After each service the operator slides a sensor arm back through its clamp. It has to end up in the same place, at the same roll. Design the stop that sits on the arm.

The arm is a 6 mm steel tube. The clamp's end face is z = 0, and your part butts against it from outside; the arm goes on for 15 mm. In that face is a notch, open at the rim: 1.55 mm wide, 3.2 mm deep along the arm, its floor 2.8 mm above the arm's axis. A wall of the clamp runs alongside, 6.3 mm from the axis, with a 1.6 mm radius at its foot.

The sensor weighs 0.1 kg, 17 mm to one side of the arm, and looks at a spot 254 mm below the arm's axis. Roll may shift that spot by 3 mm at most. The position is set once, at assembly, with a key. 30 a year.

End stop and roll stop can be one piece: a collar for the first, a pin in its face for the second.

The collar is turned from 6061, 12 mm across, which leaves 0.3 mm to the clamp's wall, and 9 mm long. Its bore is 6.1 mm. An M3 set screw at mid-length fixes it on the arm once the sensor is aimed.

The pin is a standard 1.5 mm dowel, pressed into a reamed hole 4.5 mm from the axis. It carries little: 1 N x 17 mm / 4.5 mm is under 4 N. A 6 mm pin stands out 2 mm, short of the notch's end.

In the 1.55 mm notch the pin has 0.025 mm to each side. At 4.5 mm radius that moves the spot 1.4 mm, half of what is allowed.

At the wall's foot its 0.5 mm bevel stops it 0.2 mm short; 1.3 mm would clear the radius.

The model, in CadQuery:

```python
"""Stop collar. Brings the sensor back over its spot after the arm has been drawn back; its pin keeps the sensor from rolling.
The arm runs along z, and -X is up."""

import cadquery as cq

EDGE = 0.3
LEAD_IN = 0.5
CLAMP_H = 12
STOP_COLLAR_L = 9
ARM_BORE = 6.1
STOP_COLLAR_EDGE = 1.3
INDEX_D = 1.5
INDEX_R = 4.5
INDEX_HOLE = 5
DOWEL_GRIP = 0.02
DRILL_POINT = 0.3  # height of a 118 degree point, in diameters


def drilled(at, d, depth):
    """What a drill takes out, point included."""
    return (
        cq.Workplane("XZ", origin=at)
        .polyline([(0, 0), (d / 2, 0), (d / 2, depth), (0, depth + DRILL_POINT * d)])
        .close()
        .revolve(360, (0, 0), (0, 1))
    )


collar = (
    cq.Workplane("XY")
    .circle(CLAMP_H / 2)
    .extrude(STOP_COLLAR_L)
    .faces("<Z").edges().chamfer(LEAD_IN)
    .faces(">Z").edges().chamfer(STOP_COLLAR_EDGE)
    .faces(">Z").workplane().hole(ARM_BORE)
    .edges("%CIRCLE").edges(cq.selectors.RadiusNthSelector(0)).chamfer(EDGE)
)

cross_hole = cq.Workplane("YZ", origin=(0, 0, STOP_COLLAR_L / 2)).circle(3 / 2).extrude(CLAMP_H)

result = collar.cut(cross_hole).cut(drilled((-INDEX_R, 0, 0), INDEX_D - DOWEL_GRIP, INDEX_HOLE))
```
